- Clamps a bearing's outer ring into a fixed steel bracket from behind, and lets go when the bearing is changed.
- Datum: ring centre, with z pointing back along the shaft. The ring is a 52 mm sphere, 15 mm wide; the bracket's rear face lies at z = -0.05 until the bolts draw the plates together.
- Two M8 bolts come through the bracket at 39.5 mm left and right of centre. Their 8 mm square necks stand 1.3 mm out of its rear face. Spring washers (14.8 mm) and 13 mm nuts go on behind.
- The machine's frame runs underneath, 36.5 ±0.5 mm below centre, and must not be touched.
- The loose ring swivels 2°; the clamped ring must not creep, nor lose more than 0.04 mm of play.
- Carries 1.8 kN across the shaft, or 720 N pushing back.
- Splashes and dust; 50,000 a year.

Half a spherical seat and two ears are all this plate needs. I press it from 3.5 mm S235 strip and zinc plate it. The hole is flanged backward to 7.5 mm from the ring's middle and ironed to 2.2 mm. It narrows to 49.8 mm, so the 52 mm ring cannot be pushed through.

The parting face stands 0.05 mm off the ring's middle. The seat therefore touches first and pinches the ring, then the ears meet the bracket and take the rest of the bolt force. That needs the seat within ±0.02 mm on diameter, so it is restruck after flanging.

The outline is an oval, 98 mm across the ears. Its 35.5 mm radius clears the frame by 1 mm, or 0.5 mm when the shaft sits low. The 9 mm square holes pass over the bolts' necks.

The model, in CadQuery:

```python
"""Flange."""

from math import acos, cos, sin, sqrt
import cadquery as cq

SPHERE_R = 26
SHEET = 3.5
PINCH = 0.05
RIM, RIM_T, RIM_ROUND, ROOT_R, SEAT_BEND = 7.5, 2.2, 0.5, 1, 4  # the rim is flanged from a pierced hole, and ironed thinner
EAR_R = 9.5
FLANGE_R = 35.5  # stays 1 clear of the machine's frame
BOLT_X = 39.5
SQUARE, SQUARE_R = 9, 0.5  # takes the neck of a DIN 603 M8
FLANGE_ANGLE = acos((FLANGE_R - EAR_R) / BOLT_X)  # the straight edges touch crown and ears

crown_x, crown_y = FLANGE_R * cos(FLANGE_ANGLE), FLANGE_R * sin(FLANGE_ANGLE)
ear_x, ear_y = BOLT_X + EAR_R * cos(FLANGE_ANGLE), EAR_R * sin(FLANGE_ANGLE)
plate = (
    cq.Workplane("XY", origin=(0, 0, PINCH))
    .moveTo(crown_x, crown_y)
    .threePointArc((0, FLANGE_R), (-crown_x, crown_y))
    .lineTo(-ear_x, ear_y)
    .threePointArc((-BOLT_X - EAR_R, 0), (-ear_x, -ear_y))
    .lineTo(-crown_x, -crown_y)
    .threePointArc((0, -FLANGE_R), (crown_x, -crown_y))
    .lineTo(ear_x, -ear_y)
    .threePointArc((BOLT_X + EAR_R, 0), (ear_x, ear_y))
    .close()
    .extrude(SHEET)
)

# spherical rim, rounded at its top
rim_r = SPHERE_R + RIM_T
round_z = RIM - RIM_ROUND
round_x = sqrt((rim_r - RIM_ROUND) ** 2 - round_z**2)
scale = rim_r / (rim_r - RIM_ROUND)
rim = (
    cq.Workplane("XZ")
    .moveTo(0, PINCH)
    .lineTo(sqrt(rim_r**2 - PINCH**2), PINCH)
    .threePointArc((sqrt(rim_r**2 - SHEET**2), SHEET), (round_x * scale, round_z * scale))
    .tangentArcPoint((round_x, RIM), relative=False)
    .lineTo(0, RIM)
    .close()
    .revolve(360, (0, 0, 0), (0, 1, 0))
)
body = (
    plate.union(rim)
    .edges(cq.selectors.NearestToPointSelector((0, 0, PINCH + SHEET)))
    .fillet(ROOT_R)
)

# spherical seat
body = (
    body.cut(cq.Workplane("XY").sphere(SPHERE_R))
    .edges(cq.selectors.NearestToPointSelector((0, 0, PINCH)))
    .fillet(SEAT_BEND)
)

# two square holes for the bolts' necks
squares = (
    cq.Sketch()
    .push([(-BOLT_X, 0), (BOLT_X, 0)])
    .rect(SQUARE, SQUARE)
    .reset()
    .vertices()
    .fillet(SQUARE_R)
    .reset()
)
result = body.cut(cq.Workplane("XY").placeSketch(squares).extrude(RIM))
```
